- Closes the hatch through which a service technician changes the backup cell of a welding robot.
- The hatch is a 42 × 52 mm opening in the 2 mm steel side of a connector box.
- Two M4 nuts are fixed in that wall, 70 mm apart on the opening's long centre line, one beyond each end.
- A 1 mm rubber gasket, cut to the cover's outline, lies between cover and box and should be squeezed to about 0.85 mm all round.
- Weld spatter and dripping cooling water reach the outside.
- It comes off with one hand tool, every few years.
- Needed: 600 a year.

Only two screws press the gasket, so the cover has to carry their pull round the whole opening without bowing. It gets a rim 12 mm deep. Outside it measures 58 × 84 mm, which leaves a sealing land 8 mm wide along the sides and 16 mm at the ends, where the screws pass.

The 4.5 mm holes are 70 mm apart. Each keeps 6.75 mm of land toward the opening and 4.75 mm outside, so the gasket seals on both sides of the screw.

The inside is pocketed over the opening's 42 × 52 mm, leaving a 3 mm front. Corners have a 6 mm radius, which an ordinary end mill cuts.

At 600 a year, milling 6061-T6 from a block in two set-ups avoids a die. Aluminium doesn't rust under the drips, and paint covers it.

The model, in CadQuery:

```python
"""Battery cover."""

import cadquery as cq

size = (58, 84)
height = 12
window = (42, 52)
screws = 70
wall = 3
radius = 6
CLEAR = {4: 4.5}

pocket = (
    cq.Workplane("XY")
    .rect(*window)
    .extrude(height - wall)
    .edges("|Z")
    .fillet(radius)
)

cover = (
    cq.Workplane("XY")
    .rect(*size)
    .extrude(height)
    .edges("|Z")
    .fillet(radius)
    .cut(pocket)
)

screw_holes = (
    cq.Workplane("XY")
    .pushPoints([(0, screws / 2), (0, -screws / 2)])
    .circle(CLEAR[4] / 2)
    .extrude(height)
)

result = cover.cut(screw_holes)
```
